Many users of a small robot arm never plug anything into the signal socket beside its tool flange. The socket then needs a closure that can be put on and taken off by hand.

Measured from the socket's collar, outwards:
- The collar is 10 mm across and flat.
- An M8 × 1 male thread follows, 3.5 mm long, with the contacts inside it.
- The robot's surface beside the socket lies 0.5 mm below the collar's front face.
- The closure must withstand knocks and keep out dust and splashes; the arm is rated IP54.
- No tools for fitting.
- 2,000 a year.

Fingers have to turn it, and it should cover the whole 10 mm collar. An outside of 11 mm does so, with a wall of 1.5 mm round the thread. I make it 10 mm long so that there is something to hold. The outside is to be knurled for grip; the knurl is not drawn.

The M8 × 1 thread is 5 mm deep, more than the socket's 3.5 mm, so the cap stops on the collar and not on the end of the thread. Two more millimetres of tap drill give the tap its run-out, and 3 mm of solid end remain round the edge of the hole. The point of the 7 mm drill (118°), which is not drawn, goes 2.1 mm deeper and leaves 0.9 mm at the very middle. The end is thickest where it joins the wall, so it can still take knocks.

It is turned from 6061-T6 bar in one clamping and parted off. The seal is metal on metal, a ring 1 mm wide on the collar. There is no rubber, so splash tightness has to be tested.

The part in CadQuery (millimetres):

```python
"""Dust cap. Knurled cap on the tool socket's M8 x 1 thread."""

import cadquery as cq

RUN_OUT = 2  # pitches drilled past a blind thread
TOOL_SOCKET = 8
TOOL_SOCKET_PITCH = 1
DUST_CAP_D, DUST_CAP_LENGTH, DUST_CAP_THREAD = 11, 10, 5

core, end = TOOL_SOCKET - TOOL_SOCKET_PITCH, DUST_CAP_THREAD + RUN_OUT * TOOL_SOCKET_PITCH
cap = (
    cq.Workplane("XY")
    .circle(DUST_CAP_D / 2)
    .extrude(DUST_CAP_LENGTH)
    .faces(">Z").edges().chamfer(0.8)
    .faces("<Z").edges().chamfer(0.3)
    .faces("<Z").workplane()
    .cboreHole(core, TOOL_SOCKET, DUST_CAP_THREAD, end)
)

result = cap
```
